Technicians lift this lid off a racked power shelf to reach the gear beneath, with the cables in front of it left connected. Take x from the shelf's centre, y from its rear face and z from its underside. The lid rests on two 1 mm walls, inner faces 438 mm apart, tops at z 173.7. At the back it goes under a fixed lip that covers y 0 to 15 with its underside at z 176. At the front it lies on a plate that starts at y 230, top also at z 173.7, with M3 nuts at y 241, x 0 and ±190. Nothing, screw heads included, may rise above z 177. It must earth through its fixings and is used indoors. Yearly need: 2,000.

The lid tucks 7 mm under the rear lip, so only the front needs screws. Sliding it 8 mm forward frees it, and the side flanges stop 9 mm short of the front plate to allow that.

A pan head with its washer would stand above z 177, so the three M3 screws are countersunk. A 5.8 mm countersink over a 3.6 mm hole is 1.1 mm deep, which rules out 1 mm sheet; I use 1.5 mm steel, turret punched with the countersinks formed in the press, then folded and powder coated. Serrated screw heads cut through the coat to earth it.

Three edges fold down 10 mm for stiffness. The side folds drop inside the walls with 0.2 mm a side before coating, and the flat corners rest on the wall tops.

The part in CadQuery (millimetres):

```python
"""Top cover."""

import math

import cadquery as cq

W, H = 440, 177
T = 1.0
T_TOP = 1.5
FLANGE = 16  # the shelf's walls turn in this far at their ends; the lid's rear fold is kept narrower than the gap between
RETURN = 10
SEAM = 0.8
MOUTH = W / 2 - FLANGE
CORNER = 1.5
LID_TOP = H - T - SEAM  # the top cover tucks under the rear cover's lip
WALL = LID_TOP - T_TOP
LID_Y, LID_LUG, LID_SLIDE, RELIEF = (8, 248), 18, 8, 5
ENTRY_Y = (230, 346)
ENTRY_W = 437.6
SINK = 5.8  # for the top cover's screws
CLEAR = {3: 3.6, 4: 4.5, 6: 6.6}
LEFT, RIGHT, REAR, DOWN = (-1, 0, 0), (1, 0, 0), (0, -1, 0), (0, 0, -1)

LID_SCREWS = [(x, LID_Y[1] - 7) for x in (-190, 0, 190)]


def flange(corner, out, up, width, height, t, r=None):
    """A square fold and its leg. corner: the middle of the line where the outer faces meet."""
    r = r or t
    bend = r + t
    k = math.sqrt(0.5)
    normal = cq.Vector(*out).cross(cq.Vector(*up))
    return (
        cq.Workplane(cq.Plane(corner, out, normal))
        .moveTo(-bend, 0)
        .threePointArc((-bend + bend * k, bend - bend * k), (0, bend))
        .lineTo(0, height)
        .lineTo(-t, height)
        .lineTo(-t, bend)
        .threePointArc((-bend + r * k, bend - r * k), (-bend, t))
        .close()
        .extrude(width / 2, both=True)
    )


t, (y0, y1), side_x = T_TOP, LID_Y, ENTRY_W / 2
start, end = y0 + LID_LUG, ENTRY_Y[0] - LID_SLIDE - 1
middle = (start + end) / 2

cover = (
    cq.Workplane("XY", origin=(0, y0 + 2 * t, WALL))
    .box(W, y1 - y0 - 2 * t, t, centered=(True, False, False))
    .edges("|Z")
    .fillet(CORNER)
)
notches = (
    cq.Workplane("XY", origin=(0, middle, WALL))
    .pushPoints([(-side_x, 0), (side_x, 0)])
    .box(4 * t, end - start + 2 * RELIEF, 4)
)
cover = cover.cut(notches)

for side in (LEFT, RIGHT):
    cover = cover.union(
        flange((side[0] * side_x, middle, LID_TOP), side, DOWN, end - start, RETURN, t)
    )
cover = cover.union(flange((0, y0, LID_TOP), REAR, DOWN, 2 * MOUTH - 2, RETURN, t))

result = (
    cover.copyWorkplane(cq.Workplane("XY", origin=(0, 0, LID_TOP)))
    .pushPoints(LID_SCREWS)
    .cskHole(CLEAR[3], SINK, 90)
)
```
